This housing stands on the turntable of a mine camera head, encloses the tilt gear and carries the tilt shaft's left end. Datum: where pan and tilt axes cross; x right, y back, z up, in mm.

- Turntable: face at z −106, pilot 40 × 3 with an O-ring 36 × 2 on its end, M5 screws at (±29, ±19); leads rise in the middle, from a socket whose nut is 19.6 across corners.
- Left bearing 25 × 42 × 9, inner end at x −27, with 0.1 end play; seal 42 across outside it.
- Worm carrier: face at x −21, M4 threads at (y, z) 39, 4 and 45, −35, 4 mm dowels at 38.6, 12 and 35.1, −36. Its motor takes x ±21, y 8 to 58, down to z −94. Thrust 270 N, 830 in a knock.
- Lead guard: a drum 72 across about (y, z) −5.5, 1.5, its rim at x −25.5, with M3 screws at 10, 37 and 11, −34.
- Right side: cover, joint at x 34.
- A 5 mm pin turns with the head at radius 40, reaching in to x −37. Stop it 3° past 25° down and 90° up. The pod that carries it turns from x −43 outward.
- The camera housing sweeps at radius 55.5 in front and above. At the lower stop its lower edge comes back to y −28 at z −85.
- At most 15% aluminium, magnesium, titanium and zirconium. Wet, dusty air. 100 a year.

Light alloy is ruled out, and a steel box with thick walls would be heavy on top of a robot. A thin investment casting in 304 solves both: the wall is 2.5 mm, and seats, joints and holes are machined.

The upper part is a barrel of radius 54, which leaves 1.5 mm to the camera housing. Below it a column widens to the rear for the worm and its motor, and ends in a thick foot with the pilot bore, four M5 threads and a 21 mm way for the leads. The cover's side is open, with a 4 mm flange and local bosses for screws and dowels.

Two bosses reach in to x −21 for the worm carrier, and their screws come from outside in deep counterbores. Ribs tie them to the bearing seat. At 830 N I estimate 160 MPa in the wall without counting the ribs, against a yield of 205, so this needs a load test.

A blind arc slot, 6.4 wide and 6 deep, takes the stop pin, so the stop opens no way in for water. Six screw and dowel holes do pass the wall. The carrier's two screws need bonded seals under their heads, and its two dowels a press fit in this housing. The two rear M5 threads run out through the 8.5 mm foot, so their screws must go in with sealing thread lock.

The model, in CadQuery:

```python
"""Tilt housing."""

from math import atan2, cos, degrees, hypot, radians, sin
import cadquery as cq

SCREW = {3: (0.5, 3.4, 5.5, 6.2), 4: (0.7, 4.5, 7, 8), 5: (0.8, 5.5, 8.5, 9.5), 6: (1, 6.6, 10, 11), 8: (1.25, 9, 13, 15), 10: (1.5, 11, 16, 18), 16: (1.5, 17.5, 24, 26)}
LEAD_IN = 0.5
CAST_WALL, CAST_FILLET = 2.5, 0.7  # of the casting; the die rounds its other inside corners alike
WORM_GAP = 37.1
CARRIER_HALF = 21
CARRIER_SCREWS = [(2, 4), (8, -35)]
CARRIER_DOWELS = [(1.5, 12), (-2, -36)]
PILOT_D = 40
PILOT_L = 3
PILOT_GAP = 1.6
CABLE_WAY = 21
TABLE_TOP = 12
TABLE_SCREWS = [(x, y) for x in (-29, 29) for y in (-19, 19)]
TILT_HEIGHT = 118
TILT_DOWN = 25
TILT_UP = 90
TILT_OVER = 3
BARREL_R, GEARBOX_HALF, GEARBOX_COVER_T, GEARBOX_WALL, GEARBOX_CORNER = 54, 42, 8, 4, 8.5
GEARBOX_FLANGE, GEARBOX_LUG, GEARBOX_RIBS = 4, (9, 15), (45, 122, 170, 225)  # lug: width, depth; ribs: degrees about the axis
COLUMN, COLUMN_ROOM, COLUMN_FOOT, COLUMN_FLOOR = (-24, 70), (-14, 60.5), TABLE_TOP - TILT_HEIGHT, -97.5
TILT_BEARING = (25, 42, 9)
TILT_BEARING_X = 27
TILT_LIP = (38, 1.5)
TILT_END_PLAY = 0.2  # of the left and right bearings' outer rings together, half at each, so that the nuts on the shaft clamp the inner rings only
GEARBOX_BOSSES = [(48 * cos(radians(a)), 48 * sin(radians(a))) for a in (58, 122, 186)]
GEARBOX_SCREWS, GEARBOX_DOWELS = GEARBOX_BOSSES + [(-19, -80), (65, -34), (65, -88)], [(-19, -62), (65, -61)]
STOP_R = 40
STOP_SLOT = (6.4, 6)
GUARD_D = 72
GUARD_AT = (-5.5, 1.5)
GUARD_SCREWS = [(10, 37), (11, -34)]
GUARD_BOSS_D = 8
GUARD_THREAD = 9.5
GUARD_NEST = (2, 0.3)  # depth, play


def polar(radius, angle):
    return radius * cos(radians(angle)), radius * sin(radians(angle))


def prism(sketch, low, high):
    """A sketch of the side view, extruded along the tilt axis."""
    return cq.Workplane("YZ", origin=(low, 0, 0)).placeSketch(sketch).extrude(high - low)


def offset_prism(sketch, low, high, *amounts):
    """A prism whose outline is first offset by each amount in turn."""
    wire = prism(sketch, low - 1, low).faces(">X").val().outerWire()
    for amount in amounts:
        wire = wire.offset2D(amount)[0]
    return cq.Workplane("YZ").newObject([wire]).toPending().extrude(high - low)


def rod(d, low, high, places=((0, 0),), plane="YZ"):
    return cq.Workplane(plane).workplane(offset=low).pushPoints(list(places)).circle(d / 2).extrude(high - low)


def tapped(size, depth, plane, places):
    """Threads to that depth into the face on that plane, drilled three pitches deeper; the two rear M5 run out through the foot."""
    pitch = SCREW[size][0]
    return rod(size, -depth, 0, places, plane).union(rod(size - pitch, -depth - 3 * pitch, 0, places, plane))


def strip(a, b, width, low, high, plane="YZ"):
    """A round-ended bar from a to b."""
    dx, dy = b[0] - a[0], b[1] - a[1]
    return (
        cq.Workplane(plane)
        .workplane(offset=low)
        .pushPoints([((a[0] + b[0]) / 2, (a[1] + b[1]) / 2)])
        .slot2D(hypot(dx, dy) + width, width, degrees(atan2(dy, dx)))
        .extrude(high - low)
    )


GEARBOX_FACE, BEARING_LIP_X = GEARBOX_HALF - GEARBOX_COVER_T, TILT_BEARING_X - TILT_LIP[1]
TILT_SEAT_X = TILT_BEARING_X - TILT_END_PLAY / 2
TILT_CARRIER_SCREWS, TILT_CARRIER_DOWELS = ([(WORM_GAP + y, z) for y, z in places] for places in (CARRIER_SCREWS, CARRIER_DOWELS))
CARRIER_SINK = 13
TABLE_THREAD = 11.5


def gearbox_side():
    """The gearbox seen along the tilt axis: x is its y, y its z."""
    column = [(COLUMN[0], 0), (COLUMN[0], COLUMN_FOOT), (COLUMN[1], COLUMN_FOOT), (COLUMN[1], -24), (BARREL_R - 4, -2), (COLUMN[0], 0)]
    side = cq.Sketch().circle(BARREL_R).polygon(column).clean()
    for x, y, radius in [
        (COLUMN[0], COLUMN_FOOT, 2),
        (COLUMN[1], COLUMN_FOOT, 6),
        (COLUMN[1], -24, 12),
        (COLUMN[0], -BARREL_R, 8),
        (BARREL_R, -6, 8),
    ]:
        side = side.vertices(cq.selectors.NearestToPointSelector((x, y, 0))).fillet(radius).reset()
    return side


def gearbox_mouth():
    """The opening in the flange for the cover."""
    column = [(COLUMN_ROOM[0], 0), (COLUMN_ROOM[0], COLUMN_FLOOR), (COLUMN_ROOM[1], COLUMN_FLOOR), (COLUMN_ROOM[1], -30), (48, -3), (COLUMN_ROOM[0], 0)]
    mouth = (
        cq.Sketch()
        .circle(BARREL_R - GEARBOX_WALL)
        .polygon(column)
        .push(GEARBOX_BOSSES)
        .circle(5.5, mode="s")
        .reset()
        .clean()
    )
    return offset_prism(mouth, GEARBOX_FACE - 2 * GEARBOX_FLANGE, GEARBOX_FACE, -GEARBOX_CORNER, GEARBOX_CORNER)


def stop_slot(wall=0):
    """The stop pin meets its ends just past the range."""
    first, last = 180 - TILT_UP - TILT_OVER + 1, 180 + TILT_DOWN + TILT_OVER - 1
    half = STOP_SLOT[0] / 2 + wall
    inner, outer = STOP_R - half, STOP_R + half
    return (
        cq.Workplane("YZ", origin=(-GEARBOX_HALF, 0, 0))
        .moveTo(*polar(outer, first))
        .threePointArc(polar(outer, (first + last) / 2), polar(outer, last))
        .tangentArcPoint(polar(inner, last), relative=False)
        .threePointArc(polar(inner, (first + last) / 2), polar(inner, first))
        .tangentArcPoint(polar(outer, first), relative=False)
        .close()
        .extrude(STOP_SLOT[1] + wall)
    )


def bearing_seat():
    lip_r, seat_r = TILT_LIP[0] / 2, TILT_BEARING[1] / 2
    return (
        cq.Workplane("XY")
        .polyline([
            (5 - BEARING_LIP_X, 0),
            (5 - BEARING_LIP_X, lip_r),
            (-TILT_SEAT_X, lip_r),
            (-TILT_SEAT_X, seat_r),
            (LEAD_IN - GEARBOX_HALF, seat_r),
            (-GEARBOX_HALF, seat_r + LEAD_IN),
            (-GEARBOX_HALF, 0),
        ])
        .close()
        .revolve(360, (0, 0, 0), (1, 0, 0))
    )


def gearbox_bosses():
    (width, depth), (sunk, play) = GEARBOX_LUG, GUARD_NEST
    bosses = rod(TILT_BEARING[1] + 2 * CAST_WALL + 1, -GEARBOX_HALF, -BEARING_LIP_X)
    for y, z in [*GUARD_SCREWS, *TILT_CARRIER_SCREWS, *(polar(BARREL_R, turn) for turn in GEARBOX_RIBS)]:
        scale = TILT_LIP[0] / 2 / hypot(y, z)
        bosses = bosses.union(strip((y * scale, z * scale), (y, z), CAST_WALL, -GEARBOX_HALF, sunk - BEARING_LIP_X))
    bosses = (
        bosses
        .cut(rod(GUARD_D + 2 * play, -BEARING_LIP_X, 0, [GUARD_AT]))
        .cut(rod(GUARD_BOSS_D + 2 * play, -BEARING_LIP_X, 0, GUARD_SCREWS))
        .union(rod(GUARD_BOSS_D, -GEARBOX_HALF, -BEARING_LIP_X, GUARD_SCREWS))
        .union(stop_slot(CAST_WALL))
        .union(rod(SCREW[4][3] + 2 * CAST_WALL, -GEARBOX_HALF, -CARRIER_HALF, TILT_CARRIER_SCREWS))
    )
    for screw, dowel in zip(TILT_CARRIER_SCREWS, TILT_CARRIER_DOWELS):
        bosses = bosses.union(strip(screw, dowel, width, -GEARBOX_HALF, -CARRIER_HALF))
    for y, z in GEARBOX_SCREWS + GEARBOX_DOWELS:
        rise = z if (y, z) in GEARBOX_BOSSES else 0
        scale = width / hypot(y, rise)
        bosses = bosses.union(strip((y, z), (y + y * scale, z + rise * scale), width, GEARBOX_FACE - depth, GEARBOX_FACE))
    for x, y in TABLE_SCREWS[::2]:
        bosses = bosses.union(strip((x, y), (x, COLUMN[0]), width, COLUMN_FOOT, COLUMN_FOOT + TABLE_THREAD + 2 * CAST_WALL, "XY"))
    return bosses


def gearbox_room():
    """The hollow of the casting, less its bosses, the pad for the turntable, and the ribs, whose steps nest the lead guard."""
    pad = (
        cq.Workplane("XY", origin=(-GEARBOX_HALF, COLUMN[0] - 10, COLUMN_FOOT - 10))
        .box(GEARBOX_HALF + GEARBOX_FACE, PILOT_D / 2 + 2 * CAST_WALL - COLUMN[0] + 10, COLUMN_FLOOR - COLUMN_FOOT + 10, centered=False)
        .edges("|X")
        .fillet(CAST_WALL)
    )
    room = offset_prism(gearbox_side(), CAST_WALL - GEARBOX_HALF, GEARBOX_FACE - GEARBOX_FLANGE, -CAST_WALL).cut(pad)
    room = room.faces("|X").edges().fillet(CAST_FILLET)
    room = room.cut(gearbox_bosses())
    room = room.faces("<X").edges().fillet(CAST_FILLET)
    return room.union(gearbox_mouth())


cover_face = cq.Plane((GEARBOX_FACE, 0, 0), (0, 1, 0), (1, 0, 0))
guard_face = cq.Plane((-BEARING_LIP_X, 0, 0), (0, 1, 0), (1, 0, 0))
foot_face = cq.Plane((0, 0, COLUMN_FOOT), (1, 0, 0), (0, 0, -1))

housing = (
    prism(gearbox_side(), -GEARBOX_HALF, GEARBOX_FACE)
    .cut(gearbox_room())
    .cut(stop_slot())
    .cut(bearing_seat())
    .cut(rod(SCREW[4][3], -GEARBOX_HALF, CARRIER_SINK - GEARBOX_HALF, TILT_CARRIER_SCREWS))
    .cut(rod(SCREW[4][1], -GEARBOX_HALF, 0, TILT_CARRIER_SCREWS))
    .cut(tapped(4, 10, cover_face, GEARBOX_SCREWS))
    .cut(tapped(3, GUARD_THREAD, guard_face, GUARD_SCREWS))
    .cut(rod(4, GEARBOX_FACE - 9, GEARBOX_FACE, GEARBOX_DOWELS))
    .cut(rod(4, -GEARBOX_HALF, -CARRIER_HALF, TILT_CARRIER_DOWELS))
    .cut(rod(PILOT_D, COLUMN_FOOT, COLUMN_FOOT + PILOT_L + PILOT_GAP, plane="XY"))
    .cut(rod(CABLE_WAY, COLUMN_FOOT, COLUMN_FLOOR + 3, plane="XY"))
    .cut(tapped(5, TABLE_THREAD, foot_face, TABLE_SCREWS))
)

result = housing
```
